The last wheel before the output of a micro servo runs partly inside a neck in the output shaft. Heights are from the lower end of that neck.

- Shaft: the neck is Ø3 and 1.85 mm long, 5.52 mm from the wheel's axis. The shaft is wider than the gap on both sides of it.
- Driver: 8 teeth, module 0.3, 20°, shifted +0.5, at 4.54 mm; teeth from 0 to 1.8. It brings 48 N mm at stall. Ratio 22 : 8.
- The wheel sits on a soft steel stub, ribbed, Ø2.52, from 0.25 to 1.55, and must pass it 119 N mm. The stub is bored to turn on a Ø1.2 pin with 0.02 mm of play.
- Another wheel turns overhead at 1.8.
- The case wall is 3.7 mm from the axis.
- The maker cannot grind a bore as small as this stub needs; heat treatment may open it by 0.04 mm.
- 20,000 a year, greased.

A tooth force of 48 / 1.2 = 40 N on so small a module wants hard flanks, so the wheel is 16MnCr5, hobbed and case-hardened, then blackened.

Its 22 teeth, shifted inward by 0.35 module, measure Ø7.0 over the tips. That leaves 0.5 mm to the shaft's neck and 0.2 mm to the case wall. A face of 1.3 mm uses the whole stub and, at rest, keeps 0.25 mm from the shaft below and from the wheel above.

The fit on the stub is the hard part, as the bore cannot be corrected after the quench. It is reamed to Ø2.46, 0.06 mm under the stub. If the quench opens it by 0.04 mm, 0.02 mm of press remains. At the tight end the soft ribs give way, not the wheel. The press also closes the stub's own bore, which has only 0.02 mm of play on its pin, so that bore is reamed last, with the wheel on, and gauged on a pin. The disc is otherwise plain, so it can be turned, reamed and hobbed without a second side to work.

CAD program (FreeCAD, mm):

```python
"""Fourth wheel. Its lower face is z = 0, which lies 0.25 above the lower end of the shaft's neck."""

import math
import FreeCAD as App
import Part
from FreeCAD import Vector

MODULE, PRESSURE_ANGLE = 0.3, 20


class Teeth:
    """Involute spur teeth. Shift and topping are in modules; topping keeps a land on a small pinion's tips."""

    def __init__(self, count, shift, topping=0, backlash=0.01):
        self.count = count
        self.shift = shift
        self.topping = topping
        self.backlash = backlash  # taken off each tooth

    @property
    def pitch_r(self):
        return MODULE * self.count / 2

    @property
    def tip_r(self):
        return self.pitch_r + MODULE * (1 + self.shift - self.topping)

    @property
    def root_r(self):
        return self.pitch_r + MODULE * (self.shift - 1.25)


FOURTH_WHEEL = Teeth(22, -0.35, backlash=0.02)


def involute(angle):
    return math.tan(angle) - angle


PRESS = 0.02
HARD_PRESS = 0.06  # of the soft stub in a hardened wheel, whose bore moves in the quench and is too small to grind here
STUB_D = 2.5
HARD_BORE = STUB_D + PRESS - HARD_PRESS
FOURTH_FACE = 1.3


def tooth_outline(teeth):
    """The outline of a gear, with a tooth on +X."""
    angle = math.radians(PRESSURE_ANGLE)
    base_r = teeth.pitch_r * math.cos(angle)
    thickness = MODULE * (math.pi / 2 + 2 * teeth.shift * math.tan(angle)) - teeth.backlash

    def half(r):
        return thickness / (2 * teeth.pitch_r) + involute(angle) - involute(math.acos(min(base_r / r, 1)))

    def at(r, turn):
        return Vector(r * math.cos(turn), r * math.sin(turn), 0)

    def flank(middle, side):
        curve = Part.BSplineCurve()
        curve.interpolate([at(r, middle + side * half(r)) for r in radii])
        return curve.toShape()

    step, foot = 2 * math.pi / teeth.count, half(base_r)
    radii = [base_r + (teeth.tip_r - base_r) * share for share in (0, 0.1, 0.3, 0.6, 1)]
    edges = []
    for middle in (k * step for k in range(teeth.count)):
        tip = Part.Arc(*(at(teeth.tip_r, middle + k * half(teeth.tip_r)) for k in (-1, 0, 1)))
        # The rounded root, from this tooth's base circle to the next one's
        heel = teeth.root_r - (base_r - teeth.root_r) / 3
        root = Part.BezierCurve()
        root.setPoles([
            at(base_r, middle + foot),
            at(heel, middle + foot),
            at(heel, middle + step - foot),
            at(base_r, middle + step - foot),
        ])
        edges += [flank(middle, -1), tip.toShape(), flank(middle, 1), root.toShape()]
    return Part.Face(Part.Wire(edges))


teeth = FOURTH_WHEEL
face = FOURTH_FACE
bore = HARD_BORE

gear = tooth_outline(teeth).extrude(Vector(0, 0, face))
gear = gear.cut(Part.makeCylinder(bore / 2, face + 2, Vector(0, 0, -1)))

result = gear
Part.show(result)
```
